I need the loose seat that passes a breaker's opening spring force into a sliding rod. Take the rod's shoulder as datum.

The rod is 9.9 across where the seat slides on, and steps up to 12.5 at the shoulder that the seat bears against. The spring is 38 outside with 4.5 wire, pushes towards the shoulder and must stay centred on the rod. Its force averages about 600 N and never exceeds 1.2 kN. Inside the spring, a guide tube 26.5 across comes up to 15 from the shoulder when the spring is fully compressed, and must not touch the seat.

The strut makes 10,000 strokes in dry indoor air. The seat goes on by hand before the spring. We need 500 a year.

The seat is a flanged ring, turned in one clamping from free-cutting steel bar and zinc-plated.

Its bore of 10.1 slides over the 9.9 rod but not over the 12.5 shoulder. The ring of contact left there is 43 mm², so 1,200 N presses with 28 MPa.

The flange is 39 across, just over the spring's 38, and 3 thick. A spigot of 28.4 enters the spring's 29 mm inside and centres it with 0.3 play all round. The spigot also backs the flange up: the spring's force acts only 2.6 outside it, and bends the flange there at about 23 MPa. A thicker flange would gain nothing.

The spigot is 6 long, which makes the seat 9 in all. The guide tube stops at 15 from the shoulder, so 6 stays free.

The model, in CadQuery:

```python
"""Strut seat."""

import cadquery as cq

PIN_D = 10
OPENING_SPRING = (38, 4.5, 100)
TOGGLE_SEAT_T = 3


def make_toggle_seat(outside, wire, edge=0.5):
    return (
        cq.Workplane("XY")
        .circle((outside + 1) / 2)
        .extrude(TOGGLE_SEAT_T)
        .faces("<Z")
        .edges()
        .chamfer(edge)
        .faces(">Z")
        .workplane()
        .circle((outside - 2 * wire - 0.6) / 2)
        .extrude(6)
        .faces(">Z")
        .edges()
        .chamfer(edge)
        .faces(">Z")
        .workplane()
        .hole(PIN_D + 0.1)
    )


result = make_toggle_seat(*OPENING_SPRING[:2])
```
